Behind the plastic bumper of a mobile cleaning machine lies a curved steel guard, 10 mm thick. A small part at each end joins it to the chassis.

Requirements, measured from the top edge of the guard's end:
- The chassis offers an upright 8 mm lug with two plain holes for M8 x 16 screws, 14 and 42 mm behind and 25 mm above. Screws go in from the lug's far side; the near side can't be reached with a spanner.
- A swinging arm passes underneath in the same plane. Its top edge rises from 3 mm below the datum, 3 mm behind it, to 8 mm above, 55 mm behind. It moves up by a further 1.5 mm.
- Running into a wall: 500 N rearward per part. Something catching the guard's front: 50 N downward, 154 mm ahead of the joint.
- 600 a year; the guard must come off for service.

The guard has to unscrew from one side only, so the threads belong in this part. An 8 mm S235 plate gives M8 one diameter of thread, exactly what a 16 mm screw has left after the 8 mm lug. It is laser-cut, tapped and welded to the guard.

It stands on the guard with a foot 15 mm long and reaches 55 mm back over the swinging arm. Its lower edge slopes upward with the arm, so about 2.5 mm of air remains at the top of the swing.

The foot is the weak section. 50 N at 154 mm bends it with 7.7 N m, and 15 x 8 mm on edge takes that at 26 MPa. The wall's 500 N passes almost straight through and shears it with only 4 MPa. The upper front corner is rounded by 20 mm. Ear and guard are powder coated together, with the ear's threads plugged.

The model, in FreeCAD:

```python
"""Guard ear. It stands on the guard's end, and reaches back over the swinging arm.

It is drawn lying flat: x runs rearward, y up. The top edge of the guard's end is at x = -188, y = 132.
"""

import math

import FreeCAD as App
import Part
from FreeCAD import Vector

STEEL_T = 8
GUARD_Z = 122
GUARD_T = 10
GUARD_END = -188
GUARD_SCREWS = [(-174, 157), (-146, 157)]


def outline(points, r=0):
    """A flat face through corners, rounded by one radius or by one for each corner."""
    radii = r if isinstance(r, (list, tuple)) else [r] * len(points)
    corners = [Vector(x, y, 0) for x, y in points]
    rounds = []
    for i, (corner, radius) in enumerate(zip(corners, radii)):
        start = middle = end = corner
        if radius > 0:
            back = (corners[i - 1] - corner).normalize()
            ahead = (corners[(i + 1) % len(corners)] - corner).normalize()
            half = back.getAngle(ahead) / 2
            start = corner + back * (radius / math.tan(half))
            middle = corner + (back + ahead).normalize() * (radius / math.sin(half) - radius)
            end = corner + ahead * (radius / math.tan(half))
        rounds.append((start, middle, end))
    edges = []
    for i, (start, middle, end) in enumerate(rounds):
        edges.append(Part.LineSegment(rounds[i - 1][2], start).toShape())
        if radii[i] > 0:
            edges.append(Part.Arc(start, middle, end).toShape())
    return Part.Face(Part.Wire(edges))


def plate(face, t, holes=()):
    """holes: (diameter, centres); a hole of a screw's own size is tapped."""
    piece = face.extrude(Vector(0, 0, t))
    for d, centres in holes:
        for x, y in centres:
            piece = piece.cut(Part.makeCylinder(d / 2, t + 2, Vector(x, y, -1)))
    return piece


foot, toe, (y, z) = GUARD_Z + GUARD_T, GUARD_END - 15, GUARD_SCREWS[1]
face = outline([(toe, foot), (GUARD_END, foot), (y + 13, z - 13), (y + 13, z + 13), (toe, z + 13)], [0, 0, 8, 8, 20])

result = plate(face, STEEL_T, [(8, GUARD_SCREWS)])
Part.show(result)
```
